The torso skin of a robot is made in two ABS halves, 2.5 mm thick, that meet on each side with a 0.6 mm gap. On the right this part keeps them level with each other from hip to armpit; it belongs to the rear half, which is pushed on from behind. Heights run from the floor, depths from the seam. The front half holds a 12 mm thick rib centred at 1,050 mm, which ends 1.5 mm ahead of the seam, and a lower rib that reaches behind the seam and tops out at 911 mm. From 1,262 mm another part takes over, which is bonded to the front half and reaches 10 mm back under the rear one. Inside the waist a steel upright's outer face stands 100.5 mm from the robot's middle, a few millimetres from the skin, and may back it when someone leans there with up to 50 N. 150 a year.

Two thin edges with a gap between them will step in and out unless something laps both. The strip is bonded to the rear half over 16 mm and reaches 10 mm forward under the front half, so the halves slide together without screws at the seam. The lap works one way: the front edge can't sink in behind the rear one, but the rear edge can still be pressed in. The lower rib and the next part, which both reach under the rear half, catch that at the strip's two ends, and the pad catches it at the waist after 0.5 mm. Between them only the stiffness of skin and strip holds the rear edge out.

That isn't enough to keep the halves level from hip to armpit, so the part as drawn misses the brief. About 155 mm lie free below the pad and again above it. Taken as a plain beam, the strip with the 16 mm of skin bonded to it has a stiffness EI of about 0.6 million N mm², and 50 N midway bends it by 50 × 155³ / (48 × 600,000), or about 6 mm; the skin behind it takes off some of that. The strip needs two more pads that stop 0.5 mm from the upright, at 970 to 1,010 mm and at 1,164 to 1,204 mm. No free length is then over 60 mm, and the same sum gives under 0.4 mm beyond the 0.5 mm gap.

It has to follow the inside of a doubly curved waist, which makes it a printed part: PA12, 3 mm thick, set 0.2 mm off the skin for the adhesive.

It runs from 917 to 1,258 mm high, 6 mm above the lower rib and 4 mm short of the next part. The forward lap is cut away for 16 mm at the upper rib, 2 mm more than the rib above and below, so the rear half can go home.

Between 1,066 and 1,106 mm a pad thickens the strip inward to 101 mm from the middle. It stops 0.5 mm from the upright, so a push on the waist soon lands on steel.

The model, in build123d:

```python
"""Right seam strip."""

import math
from functools import cache
from build123d import *

UPPER_Y = -11  # plane of the shoulder and neck axes, and of the torso's seam
FORMED_WALL = 2.5
BOND = 0.2
VALLEY_W = 45  # half width of the valley between the legs
SHIN = ((40, 226, 230, 2.1, 0), (80, 224, 209, 2.15, 0), (120, 220, 188, 2.3, 0), (160, 211, 164, 2.6, 2), (200, 204, 144, 2.8, 6), (268, 199, 122, 3.2, 15),
        (320, 197, 111, 3.5, 21), (370, 196, 105, 3.7, 26), (420, 196, 105, 3.9, 31), (470, 198, 107, 4, 36), (515, 195, 105, 4.1, 39), (560, 187, 98, 4.2, 40), (600, 178, 91, 4.3, 37))
THIGH = ((575, 173, 87, 4.4, 37), (650, 176, 94, 4.5, 41), (720, 177, 101, 4.5, 46), (800, 178, 103, 4.5, 48), (840, 174, 102, 4.3, 47), (865, 163, 97, 4, 43), (895, 143, 88, 3.6, 36))
HIPS = ((770, 160, -90, 84, 2.6), (800, 163, -104, 96, 2.6), (845, 166, -121, 114, 2.6), (890, 164, -129, 128, 2.6), (930, 153, -123, 124, 2.6), (962, 137, -111, 112, 2.6), (990, 115, -93, 94, 2.6), (1010, 96, -77, 77, 2.6))
TORSO = ((960, 115, -94, 95, 2.6), (1020, 112, -93, 94, 2.5), (1060, 110, -92, 93, 2.5), (1110, 111, -93, 92, 2.4), (1155, 116, -99, 92, 2.3), (1200, 128, -108, 93, 2.3), (1240, 147, -112, 93, 2.7),
         (1285, 163, -108, 93, 3.4), (1335, 171, -99, 91, 3.8), (1370, 171, -90, 83, 3.8), (1390, 163, -80, 72, 3.6), (1401, 137, -73, 61, 3), (1408, 84, -67, 48, 2.3))
TORSO_TOP = 1407
CHEST_X = 160
DRAFT = 3
ARM = ((805, 210, 227, -15, 5, 2), (812, 202, 234, -26, 15, 2), (825, 191, 241, -37, 28, 2.1), (850, 180, 246, -47, 44, 2.2), (900, 168, 255, -54, 61, 2.2), (950, 156, 253, -53, 68, 2.2),
       (1000, 151, 241, -42, 68, 2.2), (1030, 153, 228, -31, 60, 2.2), (1056, 156, 216, -18, 48, 2.2), (1072, 158, 211, -12, 42, 2.2), (1100, 158, 210, -16, 41, 2.2), (1150, 158, 208, -23, 38, 2.2),
       (1200, 158, 208, -30, 36, 2.2), (1240, 159, 214, -38, 36, 2.3), (1265, 163, 219, -45, 36, 2.4), (1290, 166, 218, -51, 35, 2.5), (1325, 168, 211, -51, 31, 2.5))
PAULDRON = ((1240, 147, 222, -47, 41, 2.6), (1280, 141, 224, -54, 42, 2.6), (1310, 135, 223, -59, 41, 2.6), (1340, 129, 219, -58, 38, 2.5), (1360, 129, 211, -52, 31, 2.4),
            (1376, 134, 197, -42, 21, 2.2), (1386, 144, 181, -28, 6, 2), (1390, 155, 167, -17, -5, 2))
TUBE = 25
UPRIGHT_X = 88
RIB_T = 12
WAIST_RIB_Z = 1050
HIP_RIB_Z = 905
LINING_T, LINING_LAND, LINING_LAP, LINING_BREAK = 3, 16, 10, 1260  # strips inside the seam: bonded width, lap under the other half, z where they change halves


def blend(rows, at):
    """The row at a place along the first column, on curves that pass through the given rows and never overshoot them."""
    k = max(0, min(len(rows) - 2, sum(r[0] <= at for r in rows) - 1))
    rate = lambda i: [(v - u) / (rows[i + 1][0] - rows[i][0]) for u, v in zip(rows[i], rows[i + 1])]
    slope = lambda i: [2 * p * q / (p + q) if p * q > 0 else 0 for p, q in zip(rate(max(i - 1, 0)), rate(min(i, len(rows) - 2)))]
    h = rows[k + 1][0] - rows[k][0]
    t = (at - rows[k][0]) / h
    return [(1 + 2 * t) * (1 - t) ** 2 * a + t * (1 - t) ** 2 * h * p + t * t * (3 - 2 * t) * b + t * t * (t - 1) * h * q for a, b, p, q in zip(rows[k], rows[k + 1], slope(k), slope(k + 1))]


@cache
def even(rows, step):
    """Rows at even steps along the outline: a loft through uneven sections bulges."""
    run = [0]
    for a, b in zip(rows, rows[1:]):
        run.append(run[-1] + math.hypot(b[0] - a[0], max(abs(v - u) for u, v in zip(a[1:], b[1:]))))
    count, along = round(run[-1] / step), [(s, *row) for s, row in zip(run, rows)]
    return [blend(along, run[-1] * k / count)[1:] for k in range(count + 1)]


def oval(turn, fullness):
    """A point of the unit section, so many radians round from the back."""
    u, v, r = -math.sin(turn), math.cos(turn), 1.0
    for _ in range(6):
        r -= (abs(r * u) ** fullness + (r * v) ** 2 - 1) * r / (fullness * abs(r * u) ** fullness + 2 * (r * v) ** 2)
    return r * u, r * v


def leg_point(row, turn):
    z, width, depth, fullness, valley = row
    u, v = oval(turn, fullness)
    return Vector(width * u, v * (depth - valley * math.exp(-((width * u / VALLEY_W) ** 2))), z)


def torso_point(row, turn):
    z, width, front, back, fullness = row
    u, v = oval(turn, fullness)
    return Vector(width * u, UPPER_Y + v * (back - UPPER_Y if v > 0 else UPPER_Y - front), z)


def arm_point(row, turn):
    z, inner, outer, front, back, fullness = row
    u, v = oval(turn, fullness)
    return Vector((inner + outer + u * (outer - inner)) / 2, (front + back + v * (back - front)) / 2, z)


SKINS = {  # rows, section, step between sections, points on each of a section's six arcs
    "shin": (SHIN, leg_point, 20, 8),
    "thigh": (THIGH, leg_point, 20, 8),
    "hips": (HIPS, torso_point, 15, 6),
    "torso": (TORSO, torso_point, 15, 6),
    "arm": (ARM, arm_point, 12, 3),
    "pauldron": (PAULDRON, arm_point, 9, 3),
}


@cache
def skin(name, inset=0, low=0, high=1700):
    """A smooth solid through a table of rows, between two heights; with an inset, the same surface moved that far inward."""
    rows, point, step, each = SKINS[name]
    count, sections = 6 * each, []
    grid = [[point(row, math.tau * k / count) for k in range(count)] for row in even(rows, step) if low <= row[0] <= high]
    for i, ring in enumerate(grid):
        below, over = grid[max(i - 1, 0)], grid[min(i + 1, len(grid) - 1)]
        spots = [p - (ring[(k + 1) % count] - ring[k - 1]).cross(over[k] - below[k]).normalized() * inset for k, p in enumerate(ring)]
        if i in (0, len(grid) - 1):  # flat ends
            spots = [Vector(p.X, p.Y, sum(q.Z for q in spots) / count) for p in spots]
        way = lambda k: (spots[(k + 1) % count] - spots[k - 1]) * (2 / 3) - (spots[(k + 2) % count] - spots[k - 2]) / 12
        arcs = [Edge.make_spline((spots + spots)[k : k + each + 1], [way(k), way(k + each)], parameters=list(range(each + 1)), scale=False) for k in range(0, count, each)]
        sections.append(Wire(arcs))
    return Solid.make_loft(sections)


def slab(x=(-300, 300), y=(-300, 300), z=(0, 1700)):
    return Solid.make_box(x[1] - x[0], y[1] - y[0], z[1] - z[0], Plane((x[0], y[0], z[0])))


def flats(inset, top=TORSO_TOP):
    """The room between the torso's flats, which fall away both ways from the seam."""
    with BuildPart() as room:
        with BuildSketch(Plane.XZ.offset(-UPPER_Y)):
            with Locations((0, top - inset)):
                Rectangle(2 * (CHEST_X - inset), 700, align=(Align.CENTER, Align.MAX))
        extrude(amount=150, both=True, taper=DRAFT)
    return room.part


@cache
def chest_body(inset=0):
    return (skin("hips", inset) + skin("torso", inset)) & flats(inset)


def lining(room):
    """What lies just inside the torso's wall, within a room."""
    return (chest_body(FORMED_WALL + BOND) & room) - chest_body(FORMED_WALL + BOND + LINING_T)


@cache
def make_left_seam_strip():
    """Bonded into the rear torso from the hip to the armpit. It laps under the front torso, and its pad backs the waist against the upright"""
    with BuildPart() as strip:
        add(lining(slab((0, 200), (UPPER_Y - LINING_LAP, UPPER_Y + LINING_LAND), (HIP_RIB_Z + RIB_T, LINING_BREAK - 2))))
        add(slab((UPRIGHT_X + TUBE / 2 + 0.5, 200), (UPPER_Y, UPPER_Y + LINING_LAND - 2), (WAIST_RIB_Z + 16, WAIST_RIB_Z + 56)) & chest_body(FORMED_WALL + BOND + LINING_T / 2))
        add(slab(y=(-100, UPPER_Y), z=(WAIST_RIB_Z - RIB_T / 2 - 2, WAIST_RIB_Z + RIB_T / 2 + 2)), mode=Mode.SUBTRACT)
    return strip.part


with BuildPart() as strip:
    add(mirror(make_left_seam_strip(), Plane.YZ, mode=Mode.PRIVATE))

result = strip.part
```
